Design the plate that closes the free end of a ball screw stage and steadies the end of the screw. Heights are from the stage's underside, widths from its centre line.

The screw's end carries a 608 bearing, 22 mm outside and 7 wide, centred 42.5 up. The bearing is pressed on the screw and must be able to slide lengthwise in the plate as the screw warms. It takes no thrust.

The plate stands against the end of an aluminium base, 41 wide and 23.5 high, with two M5 threads at ±9.25 and two 3 mm pins standing out 4 mm at ±17, all 8.5 up. The base alone rests on the machine. Tools overhang the moving table, so stay below 57 mm.

If the controller fails, the table runs into this plate with 450 N at screw height, and the plate must not bend for good. Indoors, dry; 1,200 a year.

A bearing that has to slide needs a plain bore, so the 22 mm seat goes straight through with no shoulder. It is H7, measured after anodising, because the coating narrows the bore. The plate is 7 mm thick, the bearing's own width.

The overrun decides whether that is enough. 450 N acting 34 mm above the M5 screws gives 15.3 N m. Between screw recesses and pin holes about 14.4 mm of width is left, or 117 mm³, so the stress is 130 MPa. 6061-T6 yields near 240.

The outline is 41 mm wide like the base. It runs from 0.2 mm above the ground to 56 mm, which leaves 2.5 mm of metal over the bearing and stays below the tools. The M5 heads sink 3 mm.

I mill it from flat bar and bore the seat in one set-up with the pin holes, so the screw lines up when the plate goes on. One pin gets a hole and the other a slot. Black anodised.

The part in CadQuery (millimetres):

```python
"""End plate, lying flat: y is the height above the stage's underside, and the face against the base lies on z = 0."""

import cadquery as cq

AXIS_Z = 42.5
EDGE = 0.3  # broken edges and mouths of holes
LEAD_IN = 0.5  # corner radius of the outline
CLEAR = {3: 3.4, 5: 5.5}  # ISO 273
REAM_STOCK, REAM_RUN_OUT = 0.2, 0.8  # a reamed hole is drilled so much smaller and deeper
BASE_W = 41
CORE_PITCH = 18.5
CORE_Z = 8.5
CORE_M = 5
END_PLATE_H, END_PLATE_T = 56, 7
PLATE_LIFT = 0.2  # the stage lies on its base
SINK_D = 10
SINK_L = 3
DOWEL_PITCH = 34
DOWEL_D = 3
DOWEL_OUT = 4
DOWEL_PLAY = 0.02
DOWEL_SLOT_L = 3.6
PLATE_REAM_L = DOWEL_OUT + 0.5
BEARING_608 = (8, 22, 7, 3.97, 7)  # ISO 15, the floating end
BEARING_D = BEARING_608[1]
CORES = [(side * CORE_PITCH / 2, CORE_Z) for side in (-1, 1)]
DOWELS = [(side * DOWEL_PITCH / 2, CORE_Z) for side in (-1, 1)]

width = DOWEL_D + DOWEL_PLAY

sinks = (
    cq.Workplane("XY", origin=(0, 0, -END_PLATE_T))
    .pushPoints(CORES)
    .circle(SINK_D / 2)
    .extrude(SINK_L)
)

plate = (
    cq.Workplane("XY")
    .box(BASE_W, END_PLATE_H - PLATE_LIFT, END_PLATE_T, centered=(True, False, False))
    .translate((0, PLATE_LIFT, -END_PLATE_T))
    .edges("|Z")
    .fillet(LEAD_IN)
    # Dowel slot, dowel hole and screw holes
    .moveTo(*DOWELS[1])
    .slot2D(DOWEL_SLOT_L, width)
    .cutBlind(-PLATE_REAM_L)
    .moveTo(*DOWELS[0])
    .hole(width, PLATE_REAM_L)
    .pushPoints(DOWELS)
    .hole(DOWEL_D - REAM_STOCK, PLATE_REAM_L + REAM_RUN_OUT)
    .pushPoints(CORES)
    .hole(CLEAR[CORE_M])
    .cut(sinks)
    .moveTo(0, AXIS_Z)
    .hole(BEARING_D)  # seat for the 608 bearing
    .faces("<Z or >Z")
    .edges()
    .chamfer(EDGE)
)

result = plate
```
